Sprues don't always hang where the runner arm of a take-out robot expects them, so the gripper under that arm must shift sideways by at least 3 mm either way. This part carries the gripper from the arm's end plate, a flat 88 × 40 mm, 12 mm thick, with two M6 threads through it, 66 mm apart along the shift. From the midpoint of those threads, the top of the gripper's cylinder hangs 38 mm lower and its centre 7 mm to one side, across the shift; the cylinder is 40 mm wide along the shift and 26 mm deep, with two M4 threads 28 mm apart in its top. The setter works from below with the gripper in place. A stuck sprue can pull with 200 N, down or across the shift, at the jaws 218 mm below the plate. We need 300 a year.

The shift has to be made with the gripper hanging there, so the two fastenings are separate. The gripper is screwed to this block for good, from above, with M4 heads sunk 6 mm under the top face. The block itself hangs on two M6 screws in slots, which give 4 mm each way.

The M6 heads must be reachable past a cylinder 40 mm wide. They sit in pockets that begin 22 mm from the middle, outside the cylinder's 20, and open to the block's ends. A key comes straight up from below. A web of 15 mm remains under the heads. Under each M6 head goes a hardened washer, 12 mm across and 1.6 mm thick. Over the 6.6 mm slot a bare head bears on only 18 mm², and 9 kN of preload would press it into the 6061 with 500 MPa, where the metal yields at about 275. The washer makes that 38 mm² and 240 MPa, and it fits the pocket over the whole shift. A 25 mm screw then still has 8.4 mm of thread in the plate above.

The pull across the shift is the hard one, for it tips the block over its edge, 20 mm from the M6 screws: 200 N × 218 / 20 is 2.2 kN, or 1.1 kN for each, well under their 9 kN of preload. At the cylinder's top the lever is 180 mm and the edge 13 mm away, so each M4 takes 1.4 kN, against about 4 kN of preload.

The block fills the plate's 88 × 40 mm, and its 38 mm of height sets the gripper's level. I mill it from 6061 in two set-ups. The pockets' corners have 8 mm radii, for a stout cutter, and it is anodised.

CAD program (OpenSCAD, mm):

```openscad
// Adjusting block.

$fn = 96;

eps = 0.01;

// [screw, diameter]
CLEAR = [[3, 3.4], [4, 4.5], [5, 5.5], [6, 6.6], [8, 9], [10, 11]];
SINK = [[4, 8], [5, 9.5], [6, 11], [8, 14]];  // counterbores for ISO 4762 heads
ADJUSTER = [88, 40, 38];
ADJUSTER_SCREWS = [-33, 33];
ADJUSTER_SLOT = 8;
ADJUSTER_WEB = 15;
GRIP_SCREWS = [-14, 14];
GRIP_Y = 7;

length = ADJUSTER[0];
width = ADJUSTER[1];
height = ADJUSTER[2];

// A hole down from z = 0.
module drill(d, depth) {
    translate([0, 0, -depth])
        cylinder(d = d, h = depth + eps);
}

module counterbore(screw, sunk, depth) {
    drill(lookup(screw, CLEAR), depth);
    drill(lookup(screw, SINK), sunk);
}

module plate(x0, x1, y0, y1, r) {
    offset(r = r)
        offset(delta = -r)
            translate([x0, y0])
                square([x1 - x0, y1 - y0]);
}

module slot(spacing, d) {
    hull()
        for (x = [-spacing / 2, spacing / 2])
            translate([x, 0])
                circle(d = d);
}

difference() {
    translate([0, 0, -height])
        linear_extrude(height)
            plate(-length / 2, length / 2, -width / 2, width / 2, 3);

    for (x = ADJUSTER_SCREWS) {
        translate([x, 0, -height - eps])
            linear_extrude(height + 2 * eps)
                slot(ADJUSTER_SLOT, lookup(6, CLEAR));

        // pockets for the screws' heads and their hardened 12 mm washers, open to the ends
        translate([0, 0, -height - eps])
            linear_extrude(height - ADJUSTER_WEB + eps)
                plate(x - 11 - (x < 0 ? 20 : 0), x + 11 + (x > 0 ? 20 : 0), -9, 9, 8);
    }

    for (x = GRIP_SCREWS)
        translate([x, GRIP_Y, 0])
            counterbore(4, 6, height + eps);
}
```
